- Keeps fingers away from two pinions that hang under a moving deck and run along a rack.
- Datum: the drive pinion's axis (x = y = 0, rack toward +x) and the deck's underside (z = 0).
- Drive pinion: 88 mm in diameter, lowest point z = -111.5. Felt pinion: 80 mm, axis at (4, 190).
- Rack, passing along y: x = 36 to 75, z = -88 to -49. Its steel seat starts at x = 51.5 and lies below it, on a beam that starts at x = 88.5. The seat has seven gaps of 45 mm, one under each joint of the rack.
- A strip on the deck closes the gap above the rack, from x = 54, down to z = -45.
- A terminal box hangs from the deck's outer edge: back at x = -165, y = -302 to 298, z = -232 to 18. Its two hangers reach in to x = -155, beyond the guard's ends.
- The deck can take blind M6 threads outside the pinions.
- Must come off from the outer side for service.
- 40 a year; moves at up to 2 m/s, indoors.

Outer wall, floor and both ends can be one sheet, so the guard is 2 mm S235, cut by laser and bent six times. The open side faces the rack.

The wall's inner face stands at x = -52, 8 mm from the pinion's teeth. The guard is 125 mm deep, which leaves 11.5 mm under the pinion's screw. It runs from y = -70 to 255, with over 20 mm beyond each pinion.

The end walls must let the rack pass. Their free edges step round it and its seat with 6 mm of clearance, and stop 3 mm from the strip above. The floor runs on under the seat, 5.5 mm below it, and ends 6 mm from the beam. At the outer wall it is slightly shorter than the guard, so that its bend stays clear of the end walls' bends.

The floor goes on to the beam because of the seven gaps in the seat. If it ended before the seat, each gap would leave an opening of 45 x 43 mm, and the drive pinion could be touched through it from below.

A gap can also stand half inside the guard and half outside. So under the seat the floor reaches 40 mm past each end wall, and each end wall has a wing of the same length, bent outward along the seat's face. A gap that reaches into the guard is then open by no more than 6 mm outside it.

A 22 mm lip points outward under the deck and takes two M6 screws. They can be reached from below, with a hand put in past the ends of the terminal box; the farther one is 270 mm in. The box leaves the guard 89 mm to slide, so it does not come straight out: it slides 75 mm away from the rack, goes down 115 mm, below the pinions, and is drawn out along the track, toward +y. Its floor then hangs 44 mm above the ground, in line with the bed's outer floor anchors, which are 60 mm high. So the carriage is first parked with the guard's near end just past a foot, where the next foot is at least 910 mm on. The way out past the box takes 813 mm, and the anchors leave 860.

The model, in OpenSCAD:

```openscad
// Pinion guard. Hangs from the deck's underside, z = 0, round both pinions. The drive pinion's axis is at x = -600, y = -90.

$fn = 96;
eps = 0.01;

CLEAR_6 = 6.6;
BEAM_X = 450;
BEAM_Z = 36.5;
BEAM_H = 130;
FLANGE_W = 123;
BEAM_TOP = BEAM_Z + BEAM_H;
RAIL_SEAT_T = 6;
SEAT_STOCK = 2.5;
RAIL_Z = BEAM_TOP + RAIL_SEAT_T - SEAT_STOCK;
RAIL_X = 430;
BLOCK_H = 70;
RACK_W = 39;
RACK_H = 39;
RACK_BACK_X = -525;
SEAT_X = -526;
SEAT_W = 45;
SEAT_T = 32;
SEAT_TOP = BEAM_TOP + SEAT_T;
RACK_Z = SEAT_TOP - SEAT_STOCK;
DECK_L = 1000;
RISER_T = 45;
RISER_SEAT = 1;
BLOCK_TOP = RAIL_Z + BLOCK_H;
DECK_Z = BLOCK_TOP + RISER_T - RISER_SEAT;
GUARD_X = -654;
GUARD_Y = [-160, 165];
GUARD_H = 125;
GUARD_T = 2;
GUARD_LIP = 22;
GUARD_GAP = 6;
STRIP_X = -546;
GUARD_SCREWS = [for (y = [-120, 135]) [GUARD_X - 13, y]];

GUARD_CORNER = 2 * GUARD_T;  // outside radius of its bends
GUARD_WING = 40;  // past each end wall, as the gaps in the rack's seat are 45 long
GUARD_WING_X = SEAT_X - SEAT_W / 2 - GUARD_GAP;
GUARD_FLOOR_X = -BEAM_X - FLANGE_W / 2 - GUARD_GAP;  // under the rack's seat, up to the beam
GUARD_FLOOR_Y = [GUARD_Y[0] + GUARD_CORNER + GUARD_T, GUARD_Y[1] - GUARD_CORNER - GUARD_T];

teeth = RACK_BACK_X - RACK_W - GUARD_GAP;
strip = STRIP_X - GUARD_GAP / 2;
under = RACK_Z - GUARD_GAP - DECK_Z;
over = RACK_Z + RACK_H + GUARD_GAP - DECK_Z;
bend = GUARD_WING_X - GUARD_CORNER;  // here the end wall turns outward into its wing

// The free edge of an end wall from the bottom up, as [x, z]: round the rack's seat and the rack, to the guard strip.
guard_edge = [
    [bend, GUARD_CORNER - GUARD_H], [bend, under], [teeth, under],
    [teeth, over], [strip, over], [strip, -GUARD_CORNER]
];

t = GUARD_T;
x = GUARD_X;
low = -GUARD_H;
y0 = GUARD_Y[0];
y1 = GUARD_Y[1];
ends = [y0 - GUARD_WING, y1 + GUARD_WING];

// Points of a quarter turn about c, from angle a to angle b
function arc(c, r, a, b) =
    let (n = $fn / 4)
    [for (i = [0:n]) let (w = a + (b - a) * i / n) c + r * [cos(w), sin(w)]];

// Back and end walls, seen from above
module plan() {
    c0 = [x + GUARD_CORNER, y0 + GUARD_CORNER];
    c1 = [x + GUARD_CORNER, y1 - GUARD_CORNER];
    polygon(concat(
        arc(c0, GUARD_CORNER, 270, 180),
        arc(c1, GUARD_CORNER, 180, 90),
        [[-RAIL_X, y1], [-RAIL_X, y1 - t]],
        arc(c1, t, 90, 180),
        arc(c0, t, 180, 270),
        [[-RAIL_X, y0 + t], [-RAIL_X, y0]]
    ));
}

module walls() {
    intersection() {
        translate([0, 0, low])
            linear_extrude(GUARD_H) plan();
        rotate([90, 0, 0])
            linear_extrude(DECK_L, center = true)
                polygon(concat([[x, -GUARD_CORNER], [x, low + GUARD_CORNER]], guard_edge));
    }
}

// Floor, back and lip, as [x, z]
module section() {
    bottom = [x + GUARD_CORNER, low + GUARD_CORNER];
    top = [x + t - GUARD_CORNER, -GUARD_CORNER];
    polygon(concat(
        arc(bottom, GUARD_CORNER, 180, 270),
        [[GUARD_FLOOR_X, low], [GUARD_FLOOR_X, low + t]],
        arc(bottom, t, 270, 180),
        arc(top, GUARD_CORNER, 0, 90),
        [[x - GUARD_LIP, 0], [x - GUARD_LIP, -t]],
        arc(top, t, 90, 0)
    ));
}

module wing(wall, end, way) {
    root = bend - GUARD_CORNER;
    inside = wall - way * t;
    c = [bend, inside + way * GUARD_CORNER];
    z0 = guard_edge[0][1];
    z1 = guard_edge[1][1];
    translate([0, 0, z0])
        linear_extrude(z1 - z0)
            polygon(concat(
                [[GUARD_WING_X - t, end], [GUARD_WING_X, end]],
                arc(c, GUARD_CORNER, 0, -way * 90),
                [[root, inside], [root, wall]],
                arc(c, t, -way * 90, 0)
            ));
}

difference() {
    union() {
        walls();
        translate([0, GUARD_FLOOR_Y[1], 0])
            rotate([90, 0, 0])
                linear_extrude(GUARD_FLOOR_Y[1] - GUARD_FLOOR_Y[0]) section();
        // Under the rack's seat the floor is as long as the wings
        face = GUARD_WING_X + GUARD_GAP;
        translate([face, ends[0], low])
            cube([GUARD_FLOOR_X - face, ends[1] - ends[0], t]);
        wing(y0, ends[0], -1);
        wing(y1, ends[1], 1);
    }
    for (p = GUARD_SCREWS)
        translate([p[0], p[1], -t - eps])
            cylinder(d = CLEAR_6, h = t + 2 * eps);
}
```
